We need the shell of a vibration robot that hides its works. It should look like a 28 mm drinks cap (pitch 3.18 mm, 1.5 turns) standing on its rim. Headings run from the pull tape at 0 degrees.

A loose coin cell, 19.7 to 20.0 mm across and up to 3.2 high, lies against the ceiling. A spring at 229 degrees pushes it sideways with up to 2.1 N. A 26.6 mm cover, 1 mm thick, has its upper face 3.4 below the ceiling. Two 1.7 x 5 tapping screws hold it at radius 11.7, headings 90 and 262, through lugs 1 mm thick under the cover. Above each lug the cover has a notch 3.6 wide, round about the screw and open to the cover's edge. Parts on it hang to 9.9 below the ceiling and must clear the table. The tape, 7 wide and 0.2 thick, leaves under the rim.

On top go two 7 mm pads, within a 19.5 mm circle. Moulds open straight, without unscrewing cores. Yearly need: 20,000.

Everything inside hangs from the ceiling, so one green PP moulding carries bosses, ribs and thread together. It is 31.4 mm across, 31.7 over the bead at its rim, and 11.6 high.

The cell sits between two bosses and two ribs on a 20.3 mm circle. A third rib at 49 degrees, opposite the spring, stands 10.0 mm from the axis, so even a 19.7 mm cell is pressed against a firm stop.

The bosses are 4.4 mm long and end level with the cover's underside. Their 1.35 mm pilots are 4.5 deep, and the screws enter by 4.

The thread leaves a 27.0 mm opening, which passes the cover. It strips off the core, and is interrupted at all five bosses and ribs, where the skirt cannot stretch freely.

Six stubs under the rim stand 0.2 mm high. They make room for the tape and leave 0.7 mm under the lowest part. Flutes 0.4 deep take the 1.5 mm skirt to 1.1.

The model, in build123d:

```python
"""Green cap, its rim at z = 0 and its ceiling at z = 10.4.

CEILING and CHASSIS_Z (the cover's upper face) count from the table, which lies STUB_H under the rim.
The pull tape, from which the other headings count, lies at TAB_HEADING from +X.
"""

from math import radians, tan
from build123d import *

CAP_DRAFT = 1
BORE_DRAFT = 1
THREAD_PITCH = 3.18  # that of the 28 mm PCO 1810 drinks neck; nothing is screwed in
THREAD_TURNS = 1.5
THREAD_START = 2.4
THREAD_W, THREAD_GAP = 1.8, 4.5
THREAD_DEPTH = 0.7  # shallower than a bottle needs, to strip off the core
SEAL_D, SEAL_ROOT, SEAL_TIP, SEAL_FILLET = 22.6, 0.9, 0.6, 0.35  # lip that meets the neck's mouth
GREEN_D, GREEN_H, GREEN_SHOULDER = 31.4, 11.6, 2.5
GREEN_BORE, GREEN_TOP, GREEN_SEAL = 28.4, 1.2, 0.3
PANEL_D, PANEL_DEPTH = 25.8, 0.2
RING_D, RING_W = 22.4, 0.8
FLUTES, FLUTE, FLUTE_FOOT = 22, (2.3, 0.4), 3.2  # flute: width, depth
FINE_GROOVE, FINE_FOOT, FINE_STEP = (0.35, 0.12), 1.2, 2.4  # three between two flutes, FINE_STEP degrees apart
RIM_BEAD, RIM_BEAD_H = 0.15, 0.6
STUBS, STUB_D, STUB_H = 6, 0.9, 0.2
CELL_D, CELL_H, CELL_CAN_H = 20, 3.2, 2.8
DRAFT = 0.6
LEAD_IN = 0.3
PLATE_T = 1
CELL_GAP = 0.2
PLUS_HEADING = 229
SCREW_HEADINGS = (90, 262)
SCREW_AT = 11.7
SCREW_D = 1.7
BAY_D = CELL_D + 0.3  # for a CR2032 (IEC 60086), between the cap's two bosses and two ribs
STOP_HEADING = PLUS_HEADING - 180  # a third rib holds any cell from 19.7 to 20 across against the spring
BOSS_D, PILOT_D, PILOT_L, RIB_T = 3.5, 1.35, 4.5, 0.7
TAB_HEADING = -100
CEILING = STUB_H + GREEN_H - GREEN_TOP
CHASSIS_Z = CEILING - CELL_H - CELL_GAP
BAY_ROOT = GREEN_BORE / 2 + 0.1
SCREW_SEATS = [Rot(0, 0, heading) * Pos(SCREW_AT, 0, 0) for heading in SCREW_HEADINGS]
RIB_HEADINGS = tuple(2 * PLUS_HEADING - heading for heading in SCREW_HEADINGS)
STANDING = (Align.CENTER, Align.CENTER, Align.MIN)
HANGING = (Align.CENTER, Align.CENTER, Align.MAX)
OUTWARD = (Align.MIN, Align.CENTER)
OVER = Rot(180, 0, 0)


def cap_section(d, h, shoulder, bore, top, seal):
    """Half section of a plain cap: drafted skirt, rounded shoulder and sealing lip."""
    ceiling = h - top
    with BuildSketch(Plane.XZ) as section:
        Polygon((0, ceiling), (bore / 2 - ceiling * tan(radians(BORE_DRAFT)), ceiling), (bore / 2, 0), (d / 2, 0),
                (d / 2 - h * tan(radians(CAP_DRAFT)), h), (0, h), align=None)
        fillet(section.vertices().group_by(Axis.Y)[-1].sort_by(Axis.X)[-1], shoulder)
        fillet(section.vertices().filter_by_position(Axis.Y, ceiling - 0.01, ceiling + 0.01).filter_by_position(Axis.X, 1, bore / 2), shoulder - top)
        with Locations((SEAL_D / 2, ceiling)):
            Polygon((-SEAL_ROOT / 2, 0), (-SEAL_TIP / 2, -seal), (SEAL_TIP / 2, -seal), (SEAL_ROOT / 2, 0), align=None)
        fillet([section.vertices().sort_by_distance(((SEAL_D + side * SEAL_ROOT) / 2, ceiling))[0] for side in (-1, 1)], SEAL_FILLET)
    return section.sketch


def cap_thread(bore, gaps):
    """Right-hand thread: a round bead whose back is sunk into the skirt. It is left out where a boss or rib stiffens the skirt, so that it strips off the core."""
    back, crest = bore / 2 + 0.1, bore / 2 - THREAD_DEPTH
    with BuildPart() as thread:
        with BuildLine() as path:
            Helix(THREAD_PITCH, THREAD_PITCH * THREAD_TURNS, crest, center=(0, 0, THREAD_START))
        with BuildSketch(Plane.XZ):
            with BuildLine():
                bead = ThreePointArc((back, THREAD_START - THREAD_W / 2), (crest, THREAD_START), (back, THREAD_START + THREAD_W / 2))
                Line(bead @ 1, bead @ 0)
            make_face()
        sweep(path=path.line, is_frenet=True)
        for heading in gaps:
            with Locations(Rot(0, 0, heading) * Pos(bore / 2, 0)):
                Box(THREAD_GAP, THREAD_GAP, GREEN_H, align=STANDING, mode=Mode.SUBTRACT)
    return thread.part


def groove(d, size, foot, h):
    """A round-bottomed groove that follows the skirt's draft, from its foot out through the shoulder."""
    width, depth = size
    radius, slope = (width ** 2 / 4 + depth ** 2) / (2 * depth), tan(radians(CAP_DRAFT))
    with BuildPart() as cutter:
        with Locations((d / 2 - foot * slope + radius - depth, 0, foot)):
            Cone(radius, radius + h * slope, h, align=STANDING)
    return cutter.part


def boss_outline(d):
    """Round about a screw, and straight from there out into the cap's skirt."""
    with BuildSketch() as outline:
        Circle(d / 2)
        Rectangle(BAY_ROOT - SCREW_AT, d, align=OUTWARD)
    return outline.sketch


def cell_bay():
    """Two screw bosses and three ribs under the green cap's ceiling, which is z = 0. The cell lies between them, and the cover on them."""
    depth, outline = CELL_H + CELL_GAP, boss_outline(BOSS_D)
    with BuildPart() as bay:
        with BuildSketch(*[Plane(seat * OVER) for seat in SCREW_SEATS]):
            add(outline)
        extrude(amount=depth + PLATE_T, taper=DRAFT)
        for headings, d in ((RIB_HEADINGS, BAY_D), ([STOP_HEADING], CELL_D)):
            tip, mouth = (d - LEAD_IN) / 2, d / 2 + CELL_H * tan(radians(DRAFT))
            with BuildSketch():
                with Locations([Rot(0, 0, heading) * Pos(tip, 0) for heading in headings]):
                    Rectangle(BAY_ROOT - tip, RIB_T + 2 * depth * tan(radians(DRAFT)), align=OUTWARD)
            extrude(amount=-depth, taper=DRAFT)
            with BuildSketch(Plane.XZ):
                Polygon((0, 0), (0, -depth - PLATE_T), (mouth + LEAD_IN, -depth - PLATE_T), (mouth, -CELL_CAN_H), (d / 2, 0), align=None)
            revolve(axis=Axis.Z, mode=Mode.SUBTRACT)
    return bay.part


section = cap_section(GREEN_D, GREEN_H, GREEN_SHOULDER, GREEN_BORE, GREEN_TOP, GREEN_SEAL)
thread, bay = cap_thread(GREEN_BORE, [TAB_HEADING + heading for heading in (*SCREW_HEADINGS, *RIB_HEADINGS, STOP_HEADING)]), cell_bay()
flute, fine = groove(GREEN_D, FLUTE, FLUTE_FOOT, GREEN_H), groove(GREEN_D, FINE_GROOVE, FINE_FOOT, GREEN_H)
with BuildPart() as cap:
    revolve(section, Axis.Z)
    add(thread)
    with BuildSketch(Plane.XZ):  # bead round the rim
        with Locations((GREEN_D / 2, 0)):
            Polygon((-RIM_BEAD, 0), (RIM_BEAD, 0), (RIM_BEAD * 0.8, RIM_BEAD_H - RIM_BEAD), (-RIM_BEAD, RIM_BEAD_H + RIM_BEAD), align=None)
    revolve(axis=Axis.Z)
    with Locations(Pos(0, 0, GREEN_H - GREEN_TOP) * Rot(0, 0, TAB_HEADING)):
        add(bay)
    with Locations([Pos(0, 0, CHASSIS_Z - PLATE_T - STUB_H) * Rot(0, 0, TAB_HEADING) * seat * OVER for seat in SCREW_SEATS]):
        CounterSinkHole(PILOT_D / 2, SCREW_D / 2, PILOT_L, 60)
    with BuildSketch(Plane.XY.offset(GREEN_H)):  # sunk panel with a raised ring
        Circle(PANEL_D / 2)
        Circle(RING_D / 2, mode=Mode.SUBTRACT)
        Circle(RING_D / 2 - RING_W)
    extrude(amount=-PANEL_DEPTH, mode=Mode.SUBTRACT)
    with PolarLocations(0, FLUTES, -90):
        add(flute, mode=Mode.SUBTRACT)
    for step in (-FINE_STEP, 0, FINE_STEP):
        with PolarLocations(0, FLUTES, -90 + 180 / FLUTES + step):
            add(fine, mode=Mode.SUBTRACT)
    with PolarLocations((GREEN_D + GREEN_BORE) / 4, STUBS, TAB_HEADING + 180 / STUBS):
        Cone(STUB_D / 2 - STUB_H / 2, STUB_D / 2, STUB_H, align=HANGING)

result = cap.part
```
